- The fixed part of a drone's outrunner motor: it carries the stator and both shaft bearings.
- Datum: mounting face at z = 0, on the motor axis.
- Arm below: four M3 screws on a 19 mm circle, reaching 5 mm above the face.
- Stator: bore 14 mm, from z = 10.5 to 25.5, bonded on. Its windings hang down to z = 7.9.
- Two ball bearings, 5 × 11 × 5 mm. Under the lower one a washer and screw head take 2.15 mm, and they turn with the shaft.
- A bell of 34 mm bore turns round the stator, down to z = 9.
- Three leads must get out below the windings, and cooling air must get in.
- Load: 35 N upward through the lower bearing, 0.6 N m of torque.
- Yearly need: 4,000, for outdoor use.

The bearings must line up, so this is a turned part with milled openings. Aluminium 7075 is light and holds M3 threads in a thin flange; it is anodised for outdoor use.

The flange is 5 mm thick, the full reach of the screws, and 31 mm across. Four scallops of 7.5 mm radius cut into it between the screws. They let air in and leads out, and leave about 2.5 mm of metal beside each screw hole.

A tube of 13.96 mm takes the stator, which rests on a 15.6 mm neck at z = 10.5. The bond carries 0.6 N m at about 0.13 MPa.

I put the bearings near the two ends of the base, with centres 17 mm apart. The lower one starts at z = 3.5, so its turning screw head stays 1.35 mm inside the mounting face. Between the two seats the bore narrows to 9.5 mm. The lower bearing pushes up against that step and so passes on the thrust.

CAD program (CadQuery, mm):

```python
"""Motor base."""

import cadquery as cq

M3 = 3
MOTOR_PCD = 19
BASE_D, BASE_T, BASE_NECK, BASE_SCALLOP, BASE_SCALLOP_AT = 31, 5, 15.6, 7.5, 16  # under the bell
STATOR_H = 15
STATOR_Z = 10.5
STATOR_BORE = 14
TUBE_D, TUBE_TOP = STATOR_BORE - 0.04, STATOR_Z + STATOR_H
BEARING_D = 11
BEARING_W = 5
SEAT_BORE, STEP_BORE = BEARING_D - 0.01, 9.5  # light press fit
BEARING_Z = (3.5, TUBE_TOP - BEARING_W)
LEAD_IN = 0.3


def revolved(points):
    """A half section of (radius, z), turned about z."""
    return cq.Workplane("XZ").polyline(points).close().revolve(360, (0, 0), (0, 1))


seat, step, c = SEAT_BORE / 2, STEP_BORE / 2, LEAD_IN
low, high = BEARING_Z[0] + BEARING_W, BEARING_Z[1]
base = revolved([(seat + c, 0), (BASE_D / 2 - c, 0), (BASE_D / 2, c), (BASE_D / 2, BASE_T - 1), (BASE_D / 2 - 1, BASE_T), (BASE_NECK / 2, BASE_T),
                 (BASE_NECK / 2, STATOR_Z), (TUBE_D / 2, STATOR_Z), (TUBE_D / 2, TUBE_TOP - c), (TUBE_D / 2 - c, TUBE_TOP), (seat + c, TUBE_TOP),
                 (seat, TUBE_TOP - c), (seat, high), (step, high), (step, low), (seat, low), (seat, c)])

# air for the windings, and the leads' way out
scallops = cq.Workplane("XY").polarArray(BASE_SCALLOP_AT, 0, 360, 4).circle(BASE_SCALLOP).extrude(BASE_T)
bolts = cq.Workplane("XY").polarArray(MOTOR_PCD / 2, 45, 360, 4).circle(M3 / 2).extrude(BASE_T)

result = base.cut(scallops).cut(bolts)
```
